Design the worm that turns a camera head's pan or tilt axis. It drives a bronze wheel of 50 teeth, module 0.5, cut for a right-hand, single-start worm of 10 mm pitch diameter, at 17.5 mm between centres. Along the worm, from the point nearest the wheel's axis: a stepper with a 5 mm round shaft stands at -20, and the shaft ends at 2. A ball bearing, 6 x 15 x 5, lies between 12.5 and 17.5 and takes the thrust. The worm turns in a 13 mm bore, greased, with a tool hole at -13.5. The axis must hold its angle without power. A clutch in the wheel slips at 3 N m, the worst load. Two hundred are needed a year.

With one start, the lead is 1.57 mm on a 10 mm pitch diameter, a lead angle of 2.9°. That is less than the friction angle of greased steel on bronze, so the head can't drive the worm back. Sliding contact asks for a hard, smooth flank: C45, turned, induction hardened and polished.

The thread is 12 mm long, as the wheel's teeth meet it over about 10. Both its ends are bevelled to below the root, so no feather edge is hardened. At 3 N m the wheel pushes with 3 / 0.0125 = 240 N along the axis. One way, a shoulder 8 mm across passes that to the bearing; the other way, the 5.98 mm journal is bonded into it. So the thrust stays off the stepper.

The other end is a sleeve, 11 mm across, over the stepper's shaft, with an M3 set screw under the tool hole. The 5 mm bore runs 1.5 mm past the shaft's end and leaves 1.9 mm of wall under the thread.

CAD program (build123d, mm):

```python
"""Worm. One right-hand start; a gap lies on +x at z = 0."""

import math
from build123d import *

WORM_MODULE = 0.5
WORM_D = 10
WORM_BACKLASH = 0.04
WORM_LEAD = math.pi * WORM_MODULE
WORM_TIP = WORM_D / 2 + WORM_MODULE
THRUST_Z = 12.5
WORM_END, WORM_BEVEL = 6, 1.3  # the thread's ends are bevelled to below its root, so that no feather edge is hardened
WORM_OUT = [(WORM_TIP, -17), (WORM_TIP, WORM_END - WORM_BEVEL), (WORM_TIP - WORM_BEVEL, WORM_END), (4, WORM_END), (4, THRUST_Z), (2.99, THRUST_Z), (2.99, THRUST_Z + 4.7), (2.7, THRUST_Z + 5)]
WORM_IN, WORM_RELIEF, WORM_SET = [(2.5, -17), (2.5, 3.5), (2.4, 3.5), (2.4, 5), (0, 6.4), (0, THRUST_Z + 5)], (-WORM_END - 4, 4, WORM_TIP - WORM_BEVEL), -13.5
LOW = (Align.CENTER, Align.CENTER, Align.MIN)
CUT = Mode.SUBTRACT


def outline(points, plane=Plane.XY, radius=0):
    with BuildSketch(plane) as sketch:
        with BuildLine():
            Polyline(*points, close=True)
        make_face()
        if radius:
            fillet(sketch.vertices(), radius)
    return sketch.sketch


def half_section(outer, inner):
    """A turned piece's section: outer and inner are (radius, z) with z rising; a number as inner is a plain bore's diameter."""
    if not isinstance(inner, list):
        inner = [(inner / 2, outer[0][1]), (inner / 2, outer[-1][1])]
    return outline([*outer, *reversed(inner)], Plane.XZ)


def ring(bore, outside, low, high):
    return half_section([(outside / 2, low), (outside / 2, high)], bore)


def groove(start, width, radius):
    return ring(2 * radius, 2 * radius + 10, start, start + width)


def facing(at, way):
    """A place whose z points that way."""
    return Location(Plane(at, z_dir=way))


WORM_GAP = WORM_LEAD / 2 + WORM_BACKLASH  # the thread's gap at the pitch line

flank, root = math.tan(math.radians(20)), WORM_D / 2 - 1.25 * WORM_MODULE
gap = [(r, s * (WORM_GAP / 2 + (r - WORM_D / 2) * flank)) for r, s in ((root, -1), (WORM_TIP + 0.1, -1), (WORM_TIP + 0.1, 1), (root, 1))]
with BuildPart() as turn:
    with BuildLine() as path:
        Helix(WORM_LEAD, WORM_LEAD, WORM_D / 2)
    sweep(outline(gap, Plane.XZ), path.line, is_frenet=True)
with BuildPart() as worm:
    revolve(half_section(WORM_OUT, WORM_IN), Axis.Z)
    revolve(groove(*WORM_RELIEF), Axis.Z, mode=CUT)
    chamfer(worm.edges().filter_by(GeomType.CIRCLE).filter_by_position(Axis.Z, -WORM_END, -WORM_END).sort_by(SortBy.RADIUS)[-1], WORM_BEVEL - 0.1)
    for k in range(-5, 5):
        with Locations((0, 0, k * WORM_LEAD)):
            add(turn.part, mode=CUT)
    with Locations(facing((0, 0, WORM_SET), (1, 0, 0))):
        Cylinder(1.5, 10, align=LOW, mode=CUT)

result = worm.part
```
